- Turns the lead screw of a bench vise by hand, and serves as its overload guard.
- Slides in an 11.8 mm cross hole through the screw's 23 mm round head, and must not fall out of it. Take the screw's axis as datum.
- A pull of 400 N on its end, when drawn right out, must give at least 68 N m.
- It must stay straight up to 82 N m and start to bend well before 120 N m, where the vise's main castings begin to yield with work gripped in the middle.
- Handled with oily hands, in damp workshops.
- Should be cheap to replace.
- 5,000 a year, one per vise.

This bar has to be strong, but not too strong. At 11.5 mm its section modulus is 149 mm³. Cold-drawn C45 with a proof stress of 560 to 650 MPa then begins to bend at 89 to 103 N m about the screw, between the two limits. Hardening would push it past 120 N m, so it is left as drawn and only zinc plated.

It is 205 mm long. Drawn right out, its end stands 187 mm from the screw's axis, and 400 N gives 75 N m.

A knob 13.5 mm across and 7 mm long at each end keeps it in the 11.8 mm hole. One is headed on the wire; the other is upset after the bar has been put through, which a replacement needs too. The knobs are small, so that little metal has to be upset, and their rounded edges are kind to the hand. The 0.3 mm of play in the hole lets the bar slide with its coat on.

CAD program (FreeCAD, mm):

```python
"""Handle."""

import FreeCAD as App
import Part
from FreeCAD import Vector

HANDLE_D = 11.5
HANDLE_KNOB_D = 13.5
HANDLE_KNOB_L = 7
HANDLE_L = 205
KNOB_ROUND = 0.3  # of a knob's length
d = HANDLE_D
length = HANDLE_L
knob_d = HANDLE_KNOB_D
knob_l = HANDLE_KNOB_L

end, cone = length / 2, (knob_d - d) / 2
neck = end - knob_l

knob = Part.makeCone(d / 2, knob_d / 2, cone, Vector(0, 0, neck)).fuse(
    Part.makeCylinder(knob_d / 2, knob_l - cone, Vector(0, 0, neck + cone))
)
other_knob = knob.mirror(Vector(0, 0, 0), Vector(0, 0, 1))

bar = Part.makeCylinder(d / 2, 2 * neck, Vector(0, 0, -neck))
bar = bar.multiFuse([knob, other_knob]).removeSplitter()
rims = [e for e in bar.Edges if abs(abs(e.CenterOfMass.z) - end) < 1e-4]
bar = bar.makeFillet(KNOB_ROUND * knob_l, rims)

result = bar
Part.show(result)
```
